In a pool robot, water rises through a fine screen and then a sheet of soft foam, 8 mm thick. Something must keep the flow from lifting the foam, yet let the water through. The owner takes it out to rinse the foam.

Datum: x across from the robot's middle, y along travel from the wheel axle, in mm.
- It drops into a frame whose inner wall runs 16.2 inside the robot's rim. The rim's half width is 76 at y −165, 130 at −139, 151 from −46 to 55, 133 at 111 and 81 at 159; it ends at y −170 and 169.
- At each wheel the frame steps in to x ±119.2 for y −49.3 to 49.3.
- Height between foam and frame top: 2.4
- Held down from above by three feet, 2.2 wide, along y at x −45, 0 and 50, from y −50 to 46
- Held down at its edge by eight ribs of the robot's shell, which reach 1.5 over it near x ±98, y −141; x ±133, y −79 and 79; x ±101, y 126
- Flow about 7 m³/h; lift on the foam about 5 N
- Chlorinated water; 50,000 a year

With 5 N spread over the whole sheet, and the grid held at its edge as well as in its middle, a light flat lattice is enough. I mould it in polypropylene, which stands chlorine.

The outline runs 0.3 mm inside the frame's wall, so the grid drops in and lifts out by hand. It is 2.4 mm thick and ends flush with the frame. A border 6.5 mm wide holds down the foam's edge, where water would otherwise slip past.

Five bars run along the robot and nine across, each 5 mm wide. The cross bars are 30 mm apart, close enough that soft foam can't bulge far between them. About three quarters of the area inside the border stays open. Three of the long bars lie at x −45, 0 and 50, right under the feet, so these press on a bar along their full length and never on bare foam. The outline is the same left and right, so the owner can also put the grid in upside down. The two outer feet then miss their long bars by about 1.5 mm and stand on three cross bars each, which still hold the grid down.

The bars taper by 2° to leave the mould.

The part in build123d (millimetres):

```python
"""Foam grid."""

from build123d import *

X = Vector(1, 0, 0)
Z = Vector(0, 0, 1)
DRAFT = 1
RIM_Z = 46
RIM = [(x, y, RIM_Z) for x, y in [(0, -170), (40, -169), (76, -165), (106, -156), (130, -139), (144, -113), (150, -81), (151, -46), (151, -10),
                                  (151, 24), (151, 55), (149, 84), (133, 111), (113, 139), (81, 159), (42, 167), (0, 169)]]
WELL_R = 46
WELL_X = 125
GRID_T = 2.4


def shape(points, r=0):
    """A flat outline with rounded corners; a third number gives a corner its own radius."""
    clockwise = sum(a[0] * b[1] - b[0] * a[1] for a, b in zip(points, points[1:] + points[:1])) < 0
    face = Face(Wire.make_polygon([p[:2] for p in (points[::-1] if clockwise else points)]))
    for x, y, *own in points:
        if radius := own[0] if own else r:
            face = face.fillet_2d(radius, [face.vertices().sort_by_distance((x, y, 0))[0]])
    return face


def oblong(w, l, r=0, x=0, y=0):
    return shape([(x - w / 2, y - l / 2), (x + w / 2, y - l / 2), (x + w / 2, y + l / 2), (x - w / 2, y + l / 2)], r)


def pad(face, start, end, draft=DRAFT, on=Plane.XY):
    """The outline drawn from one height to another, narrowing by the draft on its way."""
    solid = Solid.extrude(face, Z * abs(end - start))
    if draft:
        solid = solid.draft([f for f in solid.faces() if abs(f.normal_at().Z) < 0.5], Plane.XY, draft)
    return (solid if end > start else solid.mirror(Plane.XY)).moved(on.location * Location((0, 0, start)))


def both(solid):
    return [solid, solid.mirror(Plane.YZ)]


def inset(half, by, rise=0, z=None):
    """Half a ring moved inward in plan and raised, or laid at the height z."""
    half = [Vector(p) for p in half]
    ways = [X, *(b - a for a, b in zip(half, half[2:])), -X]
    steps = by if isinstance(by, list) else [by] * len(half)
    moved = [p + Vector(-w.Y, w.X, 0).normalized() * step + Z * rise for p, w, step in zip(half, ways, steps)]
    return moved if z is None else [Vector(p.X, p.Y, z) for p in moved]


def half_ring(half):
    half = [Vector(p) for p in half]
    return Edge.make_spline(half, [X * half[1].X, X * -half[-2].X], parameters=list(range(len(half))), scale=False)


def ring(half):
    return Wire(both(half_ring(half)))


def sewn(faces):
    solid = Solid(Shell(faces)).fix()
    return solid if solid.volume > 0 else Solid(solid.wrapped.Reversed())


def ring_body(*bands):
    """A solid through half rings and their mirror images. A band of more than two rings is smooth; bands meet in creases."""
    faces = [Face(ring(bands[0][0])), Face(ring(bands[-1][-1]))]
    for band in bands:
        if max(Vector(p).Z for r in band for p in r) - min(Vector(p).Z for r in band for p in r) < 1e-6:
            outer, inner = sorted(band, key=lambda r: Vector(r[0]).Y)
            faces.append(Face(ring(outer), [ring(inner)]))
        else:
            faces += both(Shell.make_loft([Wire([half_ring(r)]) for r in band], ruled=len(band) == 2).face())
    return sewn(faces)


def level(by, z):
    return inset(RIM, by, z=z)


def filter_body(by, z0, z1, lean=0):
    """The filter's outline so far inside the rim, notched round the wheel wells, between two heights."""
    notch = pad(oblong(60, 2 * (WELL_R + by - 12.9 + max(lean, 0)), 0, WELL_X + 30 - by + 10.4 - max(lean, 0)),
                *((z1 + 0.5, z0 - 0.5) if lean > 0 else (z0 - 0.5, z1 + 0.5)), DRAFT if lean else 0)
    body = ring_body([level(by, z0), level(by + lean, z1)]) if lean else pad(Face(ring(level(by, 0))), z0, z1, 0)
    return body.cut(*both(notch))


def filter_bars(z0, z1, w, xs=(-70, 70), ys=(-87, -29, 29, 87)):
    return [pad(oblong(w, 340, 0, x), z0, z1, 2) for x in xs] + [pad(oblong(300, w, 0, 0, y), z0, z1, 2) for y in ys]


# keeps the suction from lifting the foam
with BuildPart() as grid:
    add(filter_body(16.5, 0, GRID_T))
    add(filter_body(23, -1, GRID_T + 1).cut(*filter_bars(0, GRID_T, 5, (-90, -45, 0, 50, 90), range(-120, 121, 30))), mode=Mode.SUBTRACT)

result = grid.part
```
